- Clean air leaves an overhead filter unit through this flat screen, which keeps hands off the filter's paper. It is seen from below.
- Datum: the screen's centre, x along the unit.
- Above lies the filter's frame, 1035 × 480 mm with a 15 mm rim. Its paper starts 12 mm higher. A round 12 mm fingertip must not reach it.
- Below lie soft strips, 15 mm wide under that rim, round an outlet of 1005 × 450 mm.
- Guides and rails leave 1037 × 485 mm, with a gap in the guides at the middle of each end.
- The filter's rim presses down with about 1 kN in all.
- Air flow is 0.20 m³/s. The screen should add almost no resistance.
- Ionizing needles at 7 kV hang below, so the screen must be earthed. An M3 post stands at x 527.5, y 0, its top level with the strips.
- Wiped with diluted isopropanol; must not shed. 600 a year.

This screen has to pass air freely, stop a fingertip and carry no charge. It is 1.2 mm aluminium 5052-H32, punched and then powder-coated white.

The holes are 11.5 mm, so a 12 mm finger cannot pass. There are 80 staggered rows of 32, which makes 2560 × 104 mm² = 0.27 m² of open area. The air goes through at 0.20 / 0.27 = 0.74 m/s, slow enough to cost very little pressure. The narrowest web is 13.5 − 11.5 = 2 mm, more than the sheet's thickness, so it survives punching.

The outline matches the filter's frame at 1035 × 480 mm. All holes stay inside the outlet. The plain border is at least 18 mm wide, so the filter's rim and the soft strips both bear on unbroken sheet.

A 20 mm square ear at the middle of one end reaches the earthing post through the gap in the guides. It has a 3.4 mm hole for the M3 screw and stays uncoated, because powder coat would insulate the contact.

The part in CadQuery (millimetres):

```python
"""Screen."""

import cadquery as cq

OUTLET_L = 1005
OUTLET_W = 450
CLEAR = {3: 3.4, 4: 4.5, 5: 5.5, 6: 6.6}
FILTER_RIM = 15
FILTER_L, FILTER_W = OUTLET_L + 2 * FILTER_RIM, OUTLET_W + 2 * FILTER_RIM
SCREEN_T = 1.2
SCREEN_EAR = 20  # earths the screen
MESH_D, MESH_PITCH, MESH_ROW, MESH_HOLES, MESH_ROWS = 11.5, 13.5, 12.5, 32, 80
ON = (True, True, False)
BOTH = (-1, 1)

margin = (FILTER_L - MESH_ROWS * MESH_ROW) / 2
holes = [
    (s * MESH_ROW / 2, s * MESH_PITCH / 4 + (i - (MESH_HOLES - 1) / 2) * MESH_PITCH)
    for s in BOTH
    for i in range(MESH_HOLES)
]
two_rows = (
    cq.Workplane("XY")
    .rect(2 * MESH_ROW, FILTER_W)
    .pushPoints(holes)
    .circle(MESH_D / 2)
    .extrude(SCREEN_T)
)
mesh = (
    cq.Workplane("XY")
    .rarray(2 * MESH_ROW, 1, MESH_ROWS // 2, 1)
    .eachpoint(lambda loc: two_rows.val().moved(loc))
)
ear = (
    cq.Workplane("XY", origin=((FILTER_L + SCREEN_EAR) / 2, 0, 0))
    .box(SCREEN_EAR, SCREEN_EAR, SCREEN_T, centered=ON)
    .faces(">Z")
    .workplane(origin=((FILTER_L + SCREEN_EAR) / 2, 0, 0))
    .hole(CLEAR[3])
)
# the strips keep their own faces: merging them all is slow
screen = (
    cq.Workplane("XY")
    .rarray(FILTER_L - margin, 1, 2, 1)
    .box(margin, FILTER_W, SCREEN_T, centered=ON)
    .union(ear, clean=False)
    .union(mesh, clean=False)
)

result = screen
```
